- Foot of a robot fish's swim bladder: two bellows stand on it and fill with pool water from below. All round them is a dry room.
- Datum: the floor under the base, midway between two ports 34 mm apart. The room is 68 mm long and 29 mm wide at the floor, and at least 34 mm wide round the folds.
- A vented M6 screw comes up through each port and reaches 13.5 mm above the floor. An O-ring, 7 × 1.5 mm, seals round it.
- Bellows: cuffs of 20 mm bore, 7.5 mm long, held by 5 mm band clamps; folds 31 mm across. When empty, their closed roof is 26 mm above the floor.
- A yoke on top slides on two 4 mm ground shafts, 10.1 mm to each side of the middle. With the bladder full, a rod at the yoke's side, 14.5 mm from the middle, pushes it along the room with 10 N, 78 mm above the floor.
- Water pressure 20 kPa. Two a year.

Acetal mills cleanly, hardly swells in water and grips a pressed shaft, so the base is one milled piece, 61 × 27 mm with a 4.5 mm plate.

The side thrust decides its middle. The rod stands outside the guides, so the nearer one takes 10 × (14.5 + 10.1) / 20.2 = 12.2 N, and the other 2.2 N the opposite way. In the bare plate the lever to mid-hole is 75.8 mm, and the nearer guide would press with 12.2 / (4 × 4.5) + 6 × 12.2 × 75.8 / (4 × 4.5²) = 69 MPa, about where acetal yields. A web 5.5 mm high makes the holes 10 mm deep and, with a lever of 73 mm, brings that down to 14 MPa. Its sides are hollowed to a 16 mm radius, which leaves room for the cuffs and their clamps.

The spigots are 20 mm with a 21.2 mm bead, behind which the band clamps hold the cuffs. A pipe on each spigot ends about 1 mm under the empty bellows' roof, so trapped air leaves at the end of each emptying stroke. The pipe also gives the M6 thread its last 3.5 mm. A shallow recess below holds each O-ring.

The part in FreeCAD (millimetres):

```python
"""Bladder base. z = 0 is the top of its plate, 4.5 mm above the floor; FLOOR_Z and PORT_SEAT_Z count from the fish's belly."""

import math

import FreeCAD as App
import Part
from FreeCAD import Vector

STANDARD = dict(tip=15.4)
TRAY_Y = 3  # half the thickness of the tray that carries the crank's servo
CRANK_T = 3
LINK_BUSH_L = 1.8
CRANK_OUT = -TRAY_Y - STANDARD["tip"]
CRANK_IN = CRANK_OUT + CRANK_T
BELLOWS_APART = 34
FLOOR_Z = 27
BASE_T = 4.5
SPIGOT_D = 20
SPIGOT_L = 7.5
BEAD_D = 21.2
BEAD_L = 2
PORT_L, STANDPIPE = 20, (12, 20.4)  # the vented screw's length; the pipe above it ends 1 mm under the emptied bellows' roof, so that the end of each emptying stroke drives the air out
PORT_SEAT_Z = 20.5
PORT_RECESS = (10.5, 1.15)
YOKE_SIDE = CRANK_IN + LINK_BUSH_L
YOKE_GUIDE_D = 4
GUIDE_Y = 10.1
GUIDE_PRESS = 0.03
WEB_W, WEB_H, WEB_R = 12, 5.5, 16  # the base's web between the cuffs holds the guides against the rod's side thrust
UP, DOWN = Vector(0, 0, 1), Vector(0, 0, -1)


def drill(places, way, d, depth):
    """A flat-ended hole from each of the places."""
    return [Part.makeCylinder(d / 2, depth, place, way) for place in places]


SPIGOTS = [(way * BELLOWS_APART / 2, 0) for way in (-1, 1)]
GUIDES = [(0, way * GUIDE_Y) for way in (-1, 1)]
PLATE_HALF, PORT_THREAD, PORT_BORE = -YOKE_SIDE, 6, 5
YOKE_GUIDE_TIGHT = YOKE_GUIDE_D - GUIDE_PRESS
PORT_TAP = PORT_SEAT_Z + PORT_L + 2 - FLOOR_Z


def bellows_plate(thick):
    """A plate under z = 0 with two beaded spigots for the bellows' cuffs on it."""
    x, y = BELLOWS_APART / 2, PLATE_HALF
    slot = Part.Wire([
        Part.makeLine(Vector(-x, -y, 0), Vector(x, -y, 0)),
        Part.Arc(Vector(x, -y, 0), Vector(x + y, 0, 0), Vector(x, y, 0)).toShape(),
        Part.makeLine(Vector(x, y, 0), Vector(-x, y, 0)),
        Part.Arc(Vector(-x, y, 0), Vector(-x - y, 0, 0), Vector(-x, -y, 0)).toShape(),
    ])
    plate = Part.Face(slot).extrude(Vector(0, 0, -thick))
    spigots = [Part.makeCylinder(SPIGOT_D / 2, SPIGOT_L, Vector(x, y, 0)) for x, y in SPIGOTS]
    beads = [Part.makeCylinder(BEAD_D / 2, BEAD_L, Vector(x, y, SPIGOT_L - BEAD_L)) for x, y in SPIGOTS]
    plate = plate.multiFuse(spigots + beads).removeSplitter()
    rims = [e for e in plate.Edges if abs(e.CenterOfMass.z - SPIGOT_L) < 1e-4]
    return plate.makeChamfer((BEAD_D - SPIGOT_D) / 2, rims)


def guide_web():
    x, y = WEB_W / 2, PLATE_HALF
    waist = BELLOWS_APART / 2 - WEB_R
    arc_y = math.sqrt(WEB_R**2 - (BELLOWS_APART / 2 - x) ** 2)
    return Part.Face(Part.Wire([
        Part.makeLine(Vector(x, y, 0), Vector(-x, y, 0)),
        Part.makeLine(Vector(-x, y, 0), Vector(-x, arc_y, 0)),
        Part.Arc(Vector(-x, arc_y, 0), Vector(-waist, 0, 0), Vector(-x, -arc_y, 0)).toShape(),
        Part.makeLine(Vector(-x, -arc_y, 0), Vector(-x, -y, 0)),
        Part.makeLine(Vector(-x, -y, 0), Vector(x, -y, 0)),
        Part.makeLine(Vector(x, -y, 0), Vector(x, -arc_y, 0)),
        Part.Arc(Vector(x, -arc_y, 0), Vector(waist, 0, 0), Vector(x, arc_y, 0)).toShape(),
        Part.makeLine(Vector(x, arc_y, 0), Vector(x, y, 0)),
    ]))


plate, web = bellows_plate(BASE_T), guide_web()
pipes = [Part.makeCylinder(STANDPIPE[0] / 2, STANDPIPE[1], Vector(x, y, 0)) for x, y in SPIGOTS]
base = plate.multiFuse([web.extrude(Vector(0, 0, WEB_H))] + pipes).removeSplitter()

ports = [Vector(x, y, -BASE_T) for x, y in SPIGOTS]
guides = [Vector(x, y, WEB_H) for x, y in GUIDES]
for holes in (
    drill(ports, UP, PORT_BORE, BASE_T + STANDPIPE[1]),
    drill(ports, UP, PORT_THREAD, PORT_TAP),
    drill(ports, UP, *PORT_RECESS),
    drill(guides, DOWN, YOKE_GUIDE_TIGHT, WEB_H + BASE_T),
):
    base = base.cut(holes)

result = base.removeSplitter()
Part.show(result)
```
